Lower shell of the camera box on a patrol robot's mast, out in rain and sun. Datum: mast axis and the shell's underside, mm; x sideways, y lengthwise.

- A 180 × 138 plate lies inside, underside at 3. It carries the head, so the shell bears only itself, the upper band, its lights and 25 N from below.
- M4 screws into the plate at (±72, ±40). M5 heads, 9.5 wide, bear on the plate at (±83, ±62).
- The mast, 96 square with 16 bevels, passes the floor.
- Upper band: 200 square, corners 12, meets the shell at 62. Its tongue, 193.4 square, reaches 4 down inside.
- Warning lights, 100 × 34 with corners of 6, in both sides, centred at 32.
- A 2.5 mm lead enters at (54, 20).
- Flush covers 1.4 thick, front and rear, lie with 0.2 to spare all round in recesses 36 wide up to 45, widening to 66 at 62, and wrapping under to y = ±66.

150 a year.

Openings in the sides and recesses front and rear would need a mould with several slides. For 150 a year I print it in PA12 powder, which needs no tool and no draft, and paint it against the sun.

The wall is 3 mm outside the recesses, and the floor's 3 mm also puts the inner plate at its height. Front and rear slope inward by 26 mm over the lowest 33 mm, and the sides by 7 mm over 12. The slopes can go little further: at the plate's level the front wall's inside is about 3.5 mm from the plate's edge, and the side walls' inside only 1.3 mm. The M5 heads pass through 10.5 mm holes to reach the plate, so the head's load never squeezes the nylon. The openings for the lights are 0.4 mm larger than the lights, and the mast's opening is 1 mm larger than the mast. The two recesses are 1.5 mm deep, which leaves 0.1 mm for glue under the covers.

The part in build123d (millimetres):

```python
"""Box tub."""

from build123d import *

INNER = 96
INNER_BEVEL = 16
EDGE_LEAD = (54, 20)
BOX = 200
BOX_CORNER = 12
BOX_WALL = 3
BOX_Z = (983, 1016, 1045, 1083, 1089)  # bottom, crease, band, lid, top
BOX_CHIN, BOX_SIDE_BEVEL = 26, (7, 12)
POST = (83, 62)
BOX_SCREW = (72, 40)
TRIM, TRIM_T = [(33, BOX_Z[2]), (18, 1028), (18, 980)], 1.4
STROBE = (100, 34, 12)
STROBE_Z = 1015
CLEARANCE = {1.6: 1.8, 2.5: 2.9, 3: 3.4, 4: 4.5, 5: 5.5, 6: 6.6, 8: 9}


def corners(x, y):
    return [(x, y), (-x, y), (-x, -y), (x, -y)]


def mirrored(points):
    """A whole outline from its right half."""
    return [*points, *((-x, y) for x, y in reversed(points))]


def quartered(points):
    """A whole outline from its first quarter."""
    return [(x * c - y * s, x * s + y * c) for c, s in ((1, 0), (0, 1), (-1, 0), (0, -1)) for x, y in points]


def octagon(size, bevel):
    return quartered([(size / 2, size / 2 - bevel), (size / 2 - bevel, size / 2)])


def inset(points, amounts):
    """An anticlockwise outline with each edge moved in by its own amount."""
    moved = []
    for k, point in enumerate(points):
        before, after = Vector(point) - Vector(points[k - 1]), Vector(points[(k + 1) % len(points)]) - Vector(point)
        n, m = Vector(-before.Y, before.X).normalized(), Vector(-after.Y, after.X).normalized()
        turn = n.X * m.Y - n.Y * m.X
        moved.append((point[0] + (amounts[k - 1] * m.Y - amounts[k] * n.Y) / turn, point[1] + (amounts[k] * n.X - amounts[k - 1] * m.X) / turn))
    return moved


def level(z):
    return Plane.XY.offset(z)


def across(y):
    """The plane at y, seen from the front: it is drawn in x and z."""
    return Plane.XZ.offset(-y)


def outline(points, plane=Plane.XY, corner=0):
    anticlockwise = sum(a[0] * b[1] - a[1] * b[0] for a, b in zip(points, [*points[1:], points[0]])) > 0
    with BuildSketch(plane) as sketch:
        Polygon(*(points if anticlockwise else points[::-1]), align=None)
        if corner:
            fillet(sketch.vertices(), corner)
    return sketch.sketch


def discs(points, d, plane=Plane.XY):
    with BuildSketch(plane) as sketch:
        with Locations(*points):
            Circle(d / 2)
    return sketch.sketch


def pads(points, length, width, corner=0, plane=Plane.XY):
    """Rectangles; with a corner radius of half the width they are slots."""
    with BuildSketch(plane) as sketch:
        with Locations(*points):
            if corner == width / 2:
                SlotOverall(length, width)
            elif corner:
                RectangleRounded(length, width, corner)
            else:
                Rectangle(length, width)
    return sketch.sketch


def holes(face, points, d, depth):
    extrude(discs(points, d, face), -depth, mode=Mode.SUBTRACT)


BOX_H = [z - BOX_Z[0] for z in BOX_Z]


def box_plan(depth, z):
    return pads([(0, 0)], BOX - 2 * depth, BOX - 2 * depth, BOX_CORNER - depth, level(z))


def box_body(depth):
    half, top = BOX / 2, BOX_H[2]
    with BuildPart() as body:
        extrude(box_plan(depth, depth), top - depth)
        for plane, (bevel, height) in ((Plane.YZ, (BOX_CHIN, BOX_H[1])), (Plane.XZ, BOX_SIDE_BEVEL)):
            edge = mirrored([(half - bevel, 0), (half + bevel, 2 * height), (half + bevel, top + 30)])
            extrude(outline(inset(edge, [depth] * len(edge)), plane), BOX, both=True, mode=Mode.INTERSECT)
    return body.part


def trim_block(less=0):
    with BuildPart() as block:
        edge = mirrored([(x, z - BOX_Z[0]) for x, z in reversed(TRIM)])
        extrude(outline(inset(edge, [less] * len(edge)), across(-BOX / 2 + BOX_CHIN + 8 - less)), 50)
    return block.part


recess = trim_block() - box_body(TRIM_T + 0.1)
with BuildPart() as tub:
    add(box_body(0))
    add(box_body(BOX_WALL), mode=Mode.SUBTRACT)
    add([recess, recess.rotate(Axis.Z, 180)], mode=Mode.SUBTRACT)
    extrude(outline(octagon(INNER + 1, INNER_BEVEL)), BOX_WALL, mode=Mode.SUBTRACT)
    holes(level(BOX_WALL), corners(*BOX_SCREW), CLEARANCE[4], BOX_WALL)
    holes(level(BOX_WALL), [EDGE_LEAD], 6, BOX_WALL)
    holes(level(BOX_WALL), corners(*POST), 10.5, BOX_WALL)  # the M5 heads pass here, and bear on the plate inside
    extrude(pads([(0, STROBE_Z - BOX_Z[0])], STROBE[0] + 0.4, STROBE[1] + 0.4, 6.2, Plane.YZ), BOX, both=True, mode=Mode.SUBTRACT)

result = tub.part
```
